A trim ring closes the gap round the lens of a small drone camera and keeps the glass from touching the ground or a table. Depths are measured from the mouth of the camera's lens tube, positive outward.
- The tube is ABS, 18.6 mm outside and 16.2 mm inside at its mouth. That bore is 2.6 mm deep; behind it stand screw bosses.
- The lens barrel, 10.1 mm across, is concentric and ends 0.3 mm outside the mouth. Its glass is 6 mm wide and must keep a free view.
- The ring is fitted from the front after moulding, without screws, and stays on for good.
- It may stand out by 2 mm at most.
- It carries no load beyond a careless finger.
- Quantity: 30,000 a year.

The ring is a flange with a short plug behind it, moulded in ABS like the tube, so that one adhesive suits both. The flange matches the tube's 18.6 mm and is 1.3 mm thick. The lens barrel stands out by 0.3 mm, so it ends 1 mm behind the ring's face and a flat surface meets the ring first.

The hole is 10.2 mm, just over the barrel, which closes the gap to 0.05 mm all round. Its front edge is bevelled by 0.5 mm to open the view.

The plug is 16.12 mm across and leaves 0.04 mm on each side for adhesive. It is 2.5 mm deep, 0.1 mm short of the bosses, so the flange always seats on the mouth. It is only a 1.1 mm wall, near the flange's thickness, and its end is bevelled to enter easily.

CAD program (CadQuery, mm):

```python
"""Lens ring."""

import cadquery as cq

WALL = 1.2
LENS_D = 18.6
LENS_BORE = 10.2

r, seat = LENS_D / 2, LENS_D / 2 - WALL - 0.04

bezel = (
    cq.Workplane("XZ")
    .polyline([
        (LENS_BORE / 2, 0),
        (seat - 1.1, 0),
        (seat - 1.1, -2.5),
        (seat - 0.3, -2.5),
        (seat, -2),
        (seat, 0),
        (r, 0),
        (r, 0.8),
        (r - 0.5, 1.3),
        (LENS_BORE / 2 + 0.5, 1.3),
        (LENS_BORE / 2, 0.8),
    ])
    .close()
    .revolve(360, (0, 0, 0), (0, 1, 0))
)

result = bezel
```
